This plate carries the motor of a belt-driven shaker and lets the belt be tensioned. Take the motor's axis as datum, with x pointing to the large pulley, 330 mm away.

Two steel beams, 40 mm wide with level tops, run along x. Their centrelines lie 233 mm to one side of the axis and 143 mm to the other. Two M8 bolts pass down through each, at x −35 and +35.

The motor stands upright, shaft down, and weighs 2.8 kg. Its flange is 86 mm square and 10 mm thick, with a 73 mm spigot 2 mm high and 5.5 mm holes on a 69.6 mm square. The small pulley turns just below, its hub 1 mm under the level of the beam tops.

The endless V-belt is 6 mm deep. It must go on over the small pulley without dismantling the drive. A fixed plate begins at x 85.

Output is 300 machines a year.

The pulley's hub comes within 1 mm of the beam-top level, so the plate can't hang between the beams. It lies flat across them: 120 × 416 mm, in 6 mm S235, laser-cut and zinc-plated.

Four slots, 29 × 9 mm, run along the belt's pull and let the motor move 10 mm either way. Sliding it in by 10 mm frees about 20 mm of belt. Lifting a 6 mm belt over the small pulley takes about π × 6 = 19 mm. At the end of that slide the plate is still 15 mm from the fixed one.

A 73.4 mm hole centres the motor by its spigot, and four M5 threads hold the flange.

The plate is weakest across that hole, where 46.6 mm of width is left. The motor's 28 N over a 336 mm span gives 28 × 336 / 4 / (46.6 × 6² / 6) = 8 N/mm².

The model, in build123d:

```python
"""Motor plate, drawn about its own centre, midway between the beams: the motor's axis is at x 0, y -45, and the underside, on the beams, is at z 0."""

from build123d import *

CUT = Mode.SUBTRACT


def grid(us, vs, centre=(0, 0)):
    return [(centre[0] + u, centre[1] + v) for v in vs for u in us]


def corners(u, v, centre=(0, 0)):
    return grid((-u, u), (-v, v), centre)


MEMBER = 40
MEMBER_Y = 188
DRIVE_Y = 85
CRANK_R = 130
MOTOR_AT = (-330, DRIVE_Y - CRANK_R)
MOTOR_HOLES = corners(34.8, 34.8)
MOTOR_PLATE_T = 6
MOTOR_BOLTS = corners(35, MEMBER_Y, (MOTOR_AT[0], 0))


def holes(plane, d, points, reach=10):
    with Locations(plane), Locations(*points):
        Cylinder(d / 2, 2 * reach, mode=CUT)


def plate(size, r, t, z=0, centre=(0, 0), mode=Mode.ADD):
    with BuildSketch(Plane.XY.offset(z)) as s, Locations(centre):
        RectangleRounded(*size, r)
    extrude(s.sketch, t, mode=mode)


def shifted(points, by, flip=1):
    return [(by[0] + flip * u, by[1] + v) for u, v in points]


def slots(plane, size, points):
    with BuildSketch(plane) as s, Locations(*points):
        SlotOverall(max(size), min(size), rotation=90 * (size[1] > size[0]))
    extrude(s.sketch, 10, both=True, mode=CUT)


with BuildPart() as p:
    plate((120, 2 * MEMBER_Y + MEMBER), 8, MOTOR_PLATE_T)
    holes(Plane.XY, 73.4, [(0, MOTOR_AT[1])])
    holes(Plane.XY, 5, shifted(MOTOR_HOLES, (0, MOTOR_AT[1])))
    slots(Plane.XY, (29, 9), shifted(MOTOR_BOLTS, (-MOTOR_AT[0], 0)))  # belt tension

result = p.part
```
